- This is the frame of the lid on a robot joint. It is taken off for service and seen and touched by people.
- Datum: the housing's rim, z outward.
- Housing: 116 mm across, 99 mm bore. Round the bore a recess, 1 deep and 114 mm across, holds a foam seal 1.5 mm thick.
- Four M3 threads on a 105 mm circle start at the recess's floor and take 5 mm of screw. Screws are M3 × 8, button head, 5.7 mm across.
- A flat disc, 95 mm across and 3 thick, closes the middle and is bonded in place.
- Connectors inside reach up to −4.0 mm, and a cable tie near the middle up to −2.7 mm.
- The lid may rise 8 mm above the rim.
- Sealing: dust and splashes. Screws must stay tight for years in a warm housing.
- 6,000 a year.

At this volume a visible, light frame is best moulded. PC-ABS is tough against knocks, and its colour goes right through.

Plastic creeps under a screw, most of all when warm. Each screw therefore clamps a brass sleeve, 3 mm long, that stands on the recess's floor. The ring has 4.47 mm holes to grip the 4.5 mm sleeves, which are knurled: a moulded hole varies by more than 0.03 mm, and a smooth sleeve could drop out. The ring carries only the foam, which is pressed from 1.5 to 1 mm.

A thin spigot, 98.8 mm across and 2.5 deep, centres the ring in the housing with play. It ends 1.5 mm above the level of the connectors.

The disc lies on a ledge 2.5 mm wide, 3 mm below the top, so its face ends level with the ring's. The ledge gives the adhesive its area.

Outside, the ring starts at 116 mm and slopes from 2 mm height up to 5 mm, with rounded edges for hands. The walls have slight draft to leave the mould. Only the spigot's outside, the screw holes and the ends of the groove below are straight; they are at most 3 mm deep and still come free.

A solid ring would be too thick to mould well. Beside the disc it would measure 4.6 mm through, against 1.5 mm in the spigot and the ledge, and its visible face would sink there. The underside therefore has a groove from 100 to 108 mm across, its floor 2 mm below the sloping face. It stops 4.5 mm short of each screw's axis, which leaves round each sleeve a boss of twice the sleeve's diameter. No wall is over 3 mm, and the foam seals on the flat outside the groove.

The model, in CadQuery:

```python
"""Large cap ring. Its spigot centres it with play; brass sleeves take the screws' load, and the plastic only that of the foam seal."""

import cadquery as cq

BUTTON_HEAD = {2.5: (4.7, 1.4, 1.5), 3: (5.7, 1.65, 2)}  # ISO 7380: head, height, key
EDGE = 0.3
CAP_SPIGOT = 2.5
GASKET_RECESS = 1
DISC_T = 3
DISC_LEDGE = 2.5
SLEEVE_PRESS = 0.03
CAP_WALL = 2  # between the sloping face and the groove under it
POST_ANGLE = 45

d = 116
cap_h, cap_edge, disc_d, cap_pcd = 5, 2, 95, 105
cap_screw, cap_sleeve, cap_groove = (3, 8), (3.2, 4.5, 3), (100, 108)
rim_bore = 99
cap_seat = cap_sleeve[2] - GASKET_RECESS

rim, disc, spigot, seat = d / 2, disc_d / 2 + 0.2, rim_bore / 2 - 0.1, cap_h - DISC_T
inside = disc - DISC_LEDGE
edge, low = rim - 0.05, cap_edge
crest, high = disc + 1.5, cap_h


def cap_ring_profile():
    points = [
        (rim, 0), (edge, low), (crest, high), (disc + 0.05, cap_h), (disc, seat), (inside, seat),
        (inside + 0.05, seat - 1.5), (spigot - 1.6, seat - 1.5), (spigot - 1.5, -CAP_SPIGOT),
        (spigot - EDGE, -CAP_SPIGOT), (spigot, -CAP_SPIGOT + EDGE), (spigot, 0),
    ]
    return (
        cq.Sketch()
        .polygon(points + points[:1])
        .vertices(cq.selectors.NearestToPointSelector((edge, low, 0)))
        .fillet(1)
        .reset()
        .vertices(cq.selectors.NearestToPointSelector((crest, high, 0)))
        .fillet(3)
        .reset()
    )


def cap_groove_profile():
    """Cores the ring from below, so that its face doesn't sink; the floor follows the sloping face."""
    inner, outer = (g / 2 for g in cap_groove)
    floor = [(r, high - CAP_WALL - (high - low) * (r - crest) / (edge - crest)) for r in (outer - 0.05, inner + 0.05)]
    return [(inner, 0), (outer, 0), *floor]


bosses = (
    cq.Workplane("XY")
    .polarArray(cap_pcd / 2, POST_ANGLE, 360, 4)
    .circle(cap_sleeve[1])
    .extrude(cap_h)
)
groove = (
    cq.Workplane("XZ")
    .polyline(cap_groove_profile())
    .close()
    .revolve(360, (0, 0, 0), (0, 1, 0))
    .cut(bosses)  # leaves a boss round each sleeve
)

ring = (
    cq.Workplane("XZ")
    .placeSketch(cap_ring_profile())
    .revolve(360, (0, 0, 0), (0, 1, 0))
    .cut(groove)
    .copyWorkplane(cq.Workplane("XY", origin=(0, 0, cap_h)))
    .polarArray(cap_pcd / 2, POST_ANGLE, 360, 4)
    .cboreHole(cap_sleeve[1] - SLEEVE_PRESS, BUTTON_HEAD[cap_screw[0]][0] + 0.4, cap_h - cap_seat, depth=cap_h)
)

result = ring
```
